Technicians open this cover to reach a servo motor's encoder and plugs; closed, it keeps water jets out. Datum: the rear face of the casting that it closes, and the shaft axis; x across, y up.

- Four M3 screws at (±31, 35.8) and (±36.3, -22.3).
- A silicone gasket in the casting's groove stands 0.45 mm proud. Its groove reaches y = 43.6 at the top and x = ±39.2 at the sides; the cover must press it evenly, metal to metal.
- The casting's opening is 61.6 mm wide at y = 12 to 29, and reaches y = -34.4 at x = ±14.2. At the top two ribs, at x = ±5.8 to ±10.2, come down into it as far as y = 37.6. The cover should find its place in it before the screws go in.
- The encoder, 37 mm across, ends 1 mm inside the face.
- Sealed air cooling from 110 to 20 °C sucks the cover inward with about 24 kPa.
- No more than 10 mm added behind the casting.
- IP66; 10,000 a year.

The flat plate, dome, locating rim and screw holes all lie in one direction of draw, so A380 die casting makes them in one shot and nothing is machined.

The plate is 2 mm thick and lies flat on the casting, so the groove's depth, and not the screw torque, sets the gasket's squeeze. Its edge runs just outside the gasket groove, to y = 44.5 and x = ±39.9.

A shallow dome 60 mm across rises 4.5 mm. It stiffens the middle against suction and leaves about 5 mm behind the encoder. With the plate it adds 6.5 mm to the motor.

On the inside a rim 3 mm high and 1.6 mm thick drops into the opening with about 0.5 mm of play a side, and a little more up and down. It brings the 3.4 mm holes near their threads and stiffens the plate between the screws. The rim and the dome's wall are drafted for the die.

The model, in CadQuery:

```python
"""Rear cover."""

import math

import cadquery as cq

CLEAR_M3 = 3.4
COVER = [(33.9, 44.5, 2), (33.9, 15.2, 3.5), (39.9, 15.2, 2), (39.9, -25.9, 3), (30, -25.9, 3.5),
         (17.2, -35.9, 3.5), (17.2, -41.8, 2)]
COVER_T, DOME_R, DOME_H, DOME_EDGE, DOME_LEAN = 2, 30, 4.5, 3, 0.6
COVER_SCREWS = [(-31, 35.8), (-36.3, -22.3), (36.3, -22.3), (31, 35.8)]
RIM = [(22, 37, 3), (30.3, 22, 3), (30.3, -20.4, 3), (14, -33.9, 3)]  # pilots and stiffens the cover
RIM_T, RIM_H, RIM_DRAFT = 1.6, 3, 0.15


def both_sides(half):
    return [*half, *[(-x, y, r) for x, y, r in reversed(half)]]


def inset(corners, by):
    """A clockwise outline with every side moved inward."""
    points, moved = [cq.Vector(x, y) for x, y, _ in corners], []
    for k, point in enumerate(points):
        a, b = (point - points[k - 1]).normalized(), (points[(k + 1) % len(points)] - point).normalized()
        shifted = point + cq.Vector(a.y + b.y, -a.x - b.x) * (by / (1 + a.dot(b)))
        moved.append((shifted.x, shifted.y, corners[k][2]))
    return moved


def outline(corners, z=0):
    """A polygon at height z whose corners each have their own radius."""
    points = [cq.Vector(x, y) for x, y, _ in corners]
    sketch = cq.Workplane("XY", origin=(0, 0, z))
    for k, point in enumerate(points):
        r = corners[k][2]
        a, b = (points[k - 1] - point).normalized(), (points[(k + 1) % len(points)] - point).normalized()
        half = a.getAngle(b) / 2
        start, end = point + a * (r / math.tan(half)), point + b * (r / math.tan(half))
        middle = point + (a + b).normalized() * (r / math.sin(half) - r)
        sketch = sketch.lineTo(start.x, start.y) if k else sketch.moveTo(start.x, start.y)
        sketch = sketch.threePointArc((middle.x, middle.y), (end.x, end.y))
    return sketch.close()


def loft(bottom, top):
    """A drafted solid from z = 0 up to the rim's height."""
    return cq.Workplane(obj=cq.Solid.makeLoft([outline(bottom).val(), outline(top, RIM_H).val()], True))


dome = cq.Solid.makeCone(DOME_R - DOME_LEAN, DOME_R, DOME_H, cq.Vector(0, 0, -COVER_T - DOME_H))
hollow = cq.Solid.makeCone(DOME_R - DOME_LEAN - COVER_T - 0.3, DOME_R - COVER_T - 0.3, DOME_H - 0.2,
                           cq.Vector(0, 0, 0.2 - DOME_H))
cover = (
    outline(both_sides(COVER)).extrude(-COVER_T)
    .union(cq.Workplane(obj=dome))
    .faces("<Z").edges().fillet(DOME_EDGE)
    .edges("%CIRCLE").filter(lambda edge: abs(edge.radius() - DOME_R) < 0.01).fillet(0.8)
    .cut(cq.Workplane(obj=hollow))
    .edges("%CIRCLE").filter(lambda edge: abs(edge.Center().z + DOME_H - 0.2) < 0.01).fillet(DOME_EDGE - COVER_T)
)

rim = both_sides(RIM)
cover = cover.union(
    loft(rim, inset(rim, RIM_DRAFT)).cut(loft(inset(rim, RIM_T), inset(rim, RIM_T - RIM_DRAFT)))
)
cover = cover.cut(cq.Workplane("XY").pushPoints(COVER_SCREWS).circle(CLEAR_M3 / 2).extrude(-COVER_T))

result = cover
```
